In a 120 V, 20 A wall-type outlet (NEMA 5-20R) this part grips the neutral blade of a 15 A plug and passes its current to a wire behind.

Datum: blade centre; u along the blade's width, v across it; depths from the outlet's face.
- Blade 6.35 × 1.5, up to 18.3 long. Grip it with about 16 N a side, and touch nothing shallower than 5 deep.
- A 20 A plug has its neutral blade turned crosswise, standing toward −v. It has a contact of its own beyond v = −3, and must pass this one freely.
- The part rests on a surface 25.5 deep.
- Moulded walls stand beside it at u −4.3 and 6.1 and at v 5.7, and lean in by 0.6° toward the face.
- It leaves backward through a moulded slot for a tab 4.8 × 1, centred at u 5.3, v 1.2.
- A 2.5 wire runs along u, 38.5 deep, and is soldered on.
- Quantity: 15,000 a year.

A springy conductor that solders well, in this number, is a job for 1 mm brass strip, stamped and formed on a multi-slide, then tumbled and tinned.

Two leaves rise from a common base and close to a 0.4 mm throat (0.3 mm before its bends are rounded), 8.2 mm under the face. A 1.5 mm blade spreads each by 0.55 mm. The leaves flare to 2.4 mm at their tips to catch the blade. Long leaves keep the stress low: 16 N over 16.8 mm on a root 7.6 mm wide gives 16 × 16.8 / 1.27 = 210 MPa.

The crosswise blade would hit the leaf on its side. I therefore slit the leaves 2.2 mm wide down to 19 mm under the face, past the longest blade. That leaf also starts only 2.3 mm from the centre, to stay clear of the other contact; the opposite one starts at 4.9 mm.

A 3.4 mm neck leads from the base to the tab, which has a 2.7 mm eye, so the wire is held before it is soldered.

CAD program (CadQuery, mm):

```python
"""Neutral contact.

It stands on z = 0, which lies 25.5 under the outlet's face, with z toward the face; x runs along -v and y along u.
"""

import math

import cadquery as cq

FLANGE_H = 4.5
BOX_DEEP = 23
CONTACT_T, NECK_W, TAB_W, TAB_DOWN, EYE_D, LINK_DOWN = 1, 3.4, 4.8, 14, 2.7, 11
NECK_OFF, END_TAB = 1.2, 5.3
FORK_W, FORK_DEEP = 2.2, 19  # lets the crosswise blade of a 5-20P through
BLADE_CLIP = dict(width=7.6, pad=2, throat=(0.3, 8.2), mouth=(2.4, 5.6))  # each leaf presses a blade with 16 N
NEUTRAL_CLIP = dict(BLADE_CLIP, roots=(-4.9, 2.3), tab=(-NECK_OFF, END_TAB))


def clip_line(clip):
    """From one flared tip, over its throat and both roots, to the other tip."""
    face = BOX_DEEP + FLANGE_H - clip["pad"]
    left, right = [[(root, CONTACT_T / 2)] + [(side * (gap + CONTACT_T) / 2, face - deep) for gap, deep in (clip["throat"], clip["mouth"])]
                   for side, root in zip((-1, 1), clip["roots"])]
    return left[::-1] + right


def tab_line(clip):
    """The middle line of a clip's tab."""
    _, run = clip["tab"]
    return [(0, CONTACT_T / 2), (run, CONTACT_T / 2), (run, -clip["pad"] - TAB_DOWN)]


def strip(section, line, t):
    """The section of sheet t thick along its middle line, bent at an inside radius of t."""
    points = [cq.Vector(*point) for point in line]

    def beside(way):
        return cq.Vector(0, 0, 1).cross(way) * (t / 2)

    first = points[0] - beside((points[1] - points[0]).normalized())
    section = section.moveTo(first.x, first.y)
    # Up one side of the sheet and back down the other
    for side in (points, points[::-1]):
        ways = [(q - p).normalized() for p, q in zip(side, side[1:])]
        start = side[0] + beside(ways[0])
        section = section.lineTo(start.x, start.y)
        for corner, a, b in zip(side[1:-1], ways, ways[1:]):
            setback = 1.5 * t * math.tan(a.getAngle(b) / 2)
            bend = corner - a * setback + beside(a)
            end = corner + b * setback + beside(b)
            section = section.lineTo(bend.x, bend.y).tangentArcPoint((end.x, end.y), relative=False)
        if side is points:
            tip = side[-1] + beside(ways[-1])
            section = section.lineTo(tip.x, tip.y)
    return section.close()


def make_contact(clip):
    # Two leaves grip the faces of a blade; the link runs through the eye of the tab
    x, run = clip["tab"]
    bottom = -clip["pad"] - TAB_DOWN
    leaves = strip(cq.Workplane("XZ"), clip_line(clip), CONTACT_T).extrude(clip["width"] / 2, both=True)
    fork = (
        cq.Workplane("YZ")
        .center(0, BOX_DEEP + FLANGE_H - clip["pad"] - FORK_DEEP / 2)
        .slot2D(FORK_DEEP, FORK_W, 90)
        .extrude(BOX_DEEP, both=True)
    )
    neck = strip(cq.Workplane("YZ", origin=(x, 0, 0)), tab_line(clip), CONTACT_T).extrude(NECK_W / 2, both=True)
    tab = cq.Workplane("XY", origin=(x, run, bottom)).box(
        TAB_W, CONTACT_T, TAB_DOWN - CONTACT_T / 2, centered=(True, True, False)
    )
    eye = (
        cq.Workplane("XZ", origin=(x, run, bottom + TAB_DOWN - LINK_DOWN))
        .circle(EYE_D / 2)
        .extrude(CONTACT_T, both=True)
    )
    return leaves.cut(fork).union(neck).union(tab).cut(eye)


result = make_contact(NEUTRAL_CLIP)
```
